The screw that lifts a manipulator's carriage hangs from a fixed bridge and is turned by a knob. One turn must give 2.54 mm, and the load must not run back.

Zero is the bridge's underside, up is positive.
- Two thrust bearings, 8 x 16 x 5 mm: the lower reaches from -2 to 3 mm, the upper from 9.7 to 14.7 mm. An 8 mm bush sits between them. Their play must be adjustable from above.
- Bronze nut, 1/2-10 Acme, 20.7 mm long. Its top face travels from -58.8 to -8 mm, where the screw must stop it.
- At the bottom the nut lands on a post with a 14 mm bore, 10 mm deep.
- Knob: 6.35 mm bore, 15 mm deep, seated at 25.2 mm, with an M4 set screw 4 mm higher.

Lifting takes 310 N and 0.4 N m. A hard hand against a stop can reach 5 N m. Bakes go to 200 °C.

The knob end sets the material. It is 6.32 mm thick and 5.7 mm across its flat, so 5 N m gives about 140 MPa in shear, where annealed 303 would start to yield. 17-4PH bar in condition H1150 has ample reserve and needs no hardening after turning.

The 1/2-10 Acme thread has a lead angle of 4 degrees, so it locks under load. It runs two leads past the nut's lowest position and hangs free in the post's bore. A relief 9.5 mm in diameter and 5 mm long lets the threading tool run out.

Above it a collar, 15 mm in diameter and 6 mm long, does two jobs: its lower face stops the nut and its upper face carries the lower bearing. The journal is 7.97 mm. An M8 x 1 thread follows for a shim and two thin nuts, which set the bearings' play. The flat, 0.6 mm deep, gives the knob's set screw its grip.

The part in CadQuery (millimetres):

```python
"""Lead screw. From below: Acme thread, relief, stop collar, journal, M8 x 1 for the lock nuts, spigot with a flat for the knob.

The part's z = 0 is its lower end, 84.58 below the bridge's underside. The constants ending in _Z or _TOP are heights over the manipulator's base, where that underside lies at 153.3.
"""

from math import radians, tan
import cadquery as cq

Z_TRAVEL = 50.8
PLATE = 12.7
EDGE = 0.5
RUN = 0.03  # play of a running fit, off the shaft
BRIDGE_TOP = 166
BRIDGE_Z = BRIDGE_TOP - PLATE
CARRIAGE_TOP = 94.5
SCREW_D = 12.7
LEAD = 2.54
ACME_FLANK = 14.5
SCREW_ROOT = 9.9
NUT_MAJOR = 13
ACME_PLAY = 0.08
THREAD_LEAD_IN = 1.6
NUT_FLANGE_T = 4
NUT_TAIL = 4
NUT_L = PLATE + NUT_FLANGE_T + NUT_TAIL
NUT_Z = CARRIAGE_TOP - NUT_L
SCREW_Z = NUT_Z - 2 * LEAD
STOP_Z = CARRIAGE_TOP + Z_TRAVEL  # the nut meets the screw's collar here
STOP_COLLAR_D, THREAD_RELIEF = 15, 5
JOURNAL_D = 8
THRUST_T = 5
THRUST_SEAT = 3
LOWER_THRUST_Z, UPPER_THRUST_Z = BRIDGE_Z + THRUST_SEAT, BRIDGE_TOP - THRUST_SEAT
SHIM_Z = UPPER_THRUST_Z + THRUST_T
SPIGOT_D, SPIGOT_Z, SPIGOT_L, SPIGOT_FLAT, SPIGOT_FLAT_L = 6.35, 178.5, 13, 0.6, 12


def profile(*points):
    """A closed outline in the XZ plane; for a turned piece the points are (radius, z)."""
    return cq.Workplane("XZ").polyline(points).close()


def acme_groove(part, inner_d, outer_d, play, start, turns):
    """Cuts a right-hand Acme groove between two diameters; its middle crosses +X at the height start."""
    pitch_r = (SCREW_D - LEAD / 2) / 2
    flank = [(d / 2, LEAD / 4 + play / 2 + way * abs(d / 2 - pitch_r) * tan(radians(ACME_FLANK))) for d, way in ((inner_d, -1), (outer_d, 1))]
    section = profile(*flank, *[(r, -half) for r, half in reversed(flank)])
    one_turn = section.sweep(cq.Wire.makeHelix(LEAD, LEAD, pitch_r), isFrenet=True)
    for turn in range(turns):
        part = part.cut(one_turn.translate((0, 0, start + turn * LEAD)), clean=False)
    return part


collar, journal, fine_thread, spigot = (z - SCREW_Z for z in (STOP_Z, LOWER_THRUST_Z - THRUST_T, SHIM_Z, SPIGOT_Z))
thread_end, core_r = collar - THREAD_RELIEF, SCREW_D / 2 - THREAD_LEAD_IN
spigot_r, spigot_end = (SPIGOT_D - RUN) / 2, spigot + SPIGOT_L

screw = profile(
    (0, 0), (core_r, 0), (SCREW_D / 2, THREAD_LEAD_IN), (SCREW_D / 2, thread_end - THREAD_LEAD_IN), (core_r, thread_end), (core_r, collar),
    (STOP_COLLAR_D / 2, collar), (STOP_COLLAR_D / 2, journal), ((JOURNAL_D - RUN) / 2, journal), ((JOURNAL_D - RUN) / 2, fine_thread),
    (JOURNAL_D / 2, fine_thread), (JOURNAL_D / 2, spigot - EDGE), (JOURNAL_D / 2 - EDGE, spigot), (spigot_r, spigot),
    (spigot_r, spigot_end - EDGE), (spigot_r - EDGE, spigot_end), (0, spigot_end),
).revolve(360, (0, 0, 0), (0, 1, 0))
screw = screw.cut(
    cq.Workplane("XY")
    .box(SPIGOT_D, SPIGOT_D, SPIGOT_L, centered=(True, False, False))
    .translate((0, SPIGOT_D / 2 - SPIGOT_FLAT, spigot_end - SPIGOT_FLAT_L))
)
screw = acme_groove(screw, SCREW_ROOT, NUT_MAJOR, ACME_PLAY, -LEAD, round(thread_end / LEAD) + 2)

result = screw
```
